Anchor for the lower middle of a delivery vehicle's ABS side panel. All other fixings of the panel slide, so this one alone decides where it sits along the vehicle.

- Datum: the line of two M6 screws, 100 mm apart, entering the underside of a lengthwise frame tube from below.
- The panel's inner face stands 46 mm outboard, measured 2 mm above that underside. It leans outward by 5° going up.
- A hatch opening begins 37 mm above the tube's underside.
- The panel's distance from the frame varies by a few millimetres and is set at assembly.
- Nothing may show outside.
- Load: the panel's weight, and hands and knees against the skirt. Road spray.
- 600 a year.

An anchor must stop the panel from moving along the vehicle and from twisting, yet let it be set in or out. Two screws 100 mm apart prevent the twist. Their slots, 7 x 17 mm, run across the vehicle: close to the screw lengthwise, and with 5.5 mm of adjustment each way across.

The panel is held by adhesive, as no screw may show. The flange is therefore large, 200 mm wide with 26 mm of straight face, or 5200 mm². It is bent up by 85° instead of 90°, so that it lies flat on the leaning skirt; at a right angle the adhesive would be 2 mm thicker at one edge. Its top ends about 10 mm below the hatch opening.

The sheet is 2 mm aluminium, laser cut and bent once, which stands up to spray without paint.

CAD program (CadQuery, mm):

```python
"""Skirt bracket. The origin lies midway between the two screws, on the sheet's lower face; the tube's underside is at z = 2. x runs along the vehicle, y outward, z up."""

import math
import cadquery as cq

WALL = 3
MID_Y = 522  # the middle of skin and frame
HALF_W = 510
SKIRT_Z = 166
TUCK = 17
TUCK_Z = 360
GLUE = 0.1
TUBE = 40
FLOOR_Z = 215
FLOOR_UNDER = FLOOR_Z - TUBE
RAIL_X = 445
SKIRT_SCREW_Y = (MID_Y - 50, MID_Y + 50)
SKIN_BRACKET_T = 2


def sin(degrees):
    return math.sin(math.radians(degrees))


def cos(degrees):
    return math.cos(math.radians(degrees))


def tan(degrees):
    return math.tan(math.radians(degrees))


TUCK_ANGLE = math.degrees(math.atan2(TUCK, TUCK_Z - SKIRT_Z))
SKIRT_REACH = HALF_W - TUCK + (FLOOR_UNDER + 2 - SKIRT_Z) * tan(TUCK_ANGLE) - WALL / cos(TUCK_ANGLE) - GLUE - RAIL_X


def skin_bracket(width, reach, holes, angle, leg, slot=(7, 17), r=2):
    """Its flange is bonded to the skin; its base, with y outward from the screws, lies on the frame."""
    t = SKIN_BRACKET_T
    edge = round(reach - (r + t) / sin(angle), 2)
    bracket = (
        cq.Workplane("YZ")
        .moveTo(-16, 0)
        .lineTo(edge, 0)
        .tangentArcPoint(((r + t) * sin(angle), (r + t) * (1 - cos(angle))))
        .polarLine(leg, angle)
        .polarLine(t, angle + 90)
        .polarLine(leg, angle + 180)
        .tangentArcPoint((edge, t), relative=False)
        .lineTo(-16, t)
        .close()
        .extrude(width / 2, both=True)
    )
    # corners of the base, then of the flange
    bracket = bracket.faces("<Y").edges("|Z").fillet(4)
    bracket = bracket.faces(">Z").edges("not |X").fillet(3)
    slots = cq.Workplane("XY").pushPoints(holes).slot2D(slot[1], slot[0], 90).extrude(t)
    return bracket.cut(slots)


result = skin_bracket(200, SKIRT_REACH, [(y - MID_Y, 0) for y in SKIRT_SCREW_Y], 90 - TUCK_ANGLE, 26)
```
